Design the part that carries a glass code disc on the rear end of a motor shaft. Zero is the shaft's end face, positive to the rear.

The shaft stub is Ø7.99 and 14 mm long, with an M3 thread 7.5 mm deep in its end. The disc is 1 mm thick, Ø34 with a Ø10 hole, and its front face belongs at 7.9. It is bonded, after being shifted until its tracks run true within 0.005 mm, so it needs some freedom sideways. A sensor faces it at 9.5, at radius 14.5.

A fixed plate is already in place when the hub goes on from the rear. It has a Ø14 hole between 2.9 and 4.9, at the bottom of a Ø41 well.

Speed goes up to 4,500 rpm and the temperature to about 100 °C. We build 30,000 a year.

Everything here is round and must run true, so the hub is turned from bar. Free-cutting steel machines quickly and expands nearly as glass does, which spares the bond when hot.

A Ø13 sleeve with a Ø8 bore fits over 8 mm of the stub and passes the plate's Ø14 hole with 0.5 mm all round. A 4 mm web rests on the shaft's end, which sets the disc's height. One M3 × 10 screw clamps it, with 6 mm in the thread. Its head sits in a Ø6 counterbore, below the hub's end.

The disc lies on a Ø17 flange, 2 mm thick, which keeps 1 mm off the plate. The pilot inside the glass is Ø9.9, so the disc can move 0.05 mm any way while it is centred. The pilot ends level with the glass, clear of the sensor.

The disc seat is turned with the hub held on its sleeve. The hub is then blackened.

The part in CadQuery (millimetres):

```python
"""Encoder hub."""

import cadquery as cq

HOUSING_L = 104
SHIELD_L = 27
SEAL_GAP = 1.1
SPACER = (3.2, 5, 4.5)  # bore, outside and length of the spacers under the motor's rear cover
PLATE_T = SPACER[2] - 2 * SEAL_GAP
CLEAR = {2: 2.4, 3: 3.4, 4: 4.5}
STUB_D = 8
SHAFT_END = 124
GLASS_T = 1
SENSOR_H = 0.9
OPTICAL_GAP = 0.6
DISC_PLAY = 0.05
HUB_D, HUB_GRIP, HUB_WEB, HUB_FLANGE_D, HUB_STEP, HUB_PILOT_D, HUB_COUNTERBORE = 13, 8, 4, 17, 2, 10, 6
SHIELD_END = HOUSING_L + SHIELD_L
PLATE_AT = SHIELD_END + SEAL_GAP
BOARD_AT = PLATE_AT + PLATE_T
DISC_AT = BOARD_AT - SENSOR_H - OPTICAL_GAP - GLASS_T
HUB_FACE = DISC_AT - SHAFT_END

HUB_CONTOUR = [(HUB_D / 2 - 0.3, -HUB_GRIP), (HUB_D / 2, 0.3 - HUB_GRIP), (HUB_D / 2, HUB_FACE - HUB_STEP), (HUB_FLANGE_D / 2, HUB_FACE - HUB_STEP),
               (HUB_FLANGE_D / 2, HUB_FACE), (HUB_PILOT_D / 2 - DISC_PLAY, HUB_FACE), (HUB_PILOT_D / 2 - DISC_PLAY, HUB_FACE + GLASS_T - 0.2),
               (HUB_PILOT_D / 2 - DISC_PLAY - 0.2, HUB_FACE + GLASS_T)]

hub = (
    cq.Workplane("XZ")
    .polyline([(0, -HUB_GRIP), *HUB_CONTOUR, (0, HUB_FACE + GLASS_T)])
    .close()
    .revolve(360, (0, 0), (0, 1))
    .faces("<Z").workplane()
    .hole(STUB_D, HUB_GRIP)
    .faces(">Z").workplane()
    .cboreHole(CLEAR[3], HUB_COUNTERBORE, HUB_FACE + GLASS_T - HUB_WEB)
)

result = hub
```
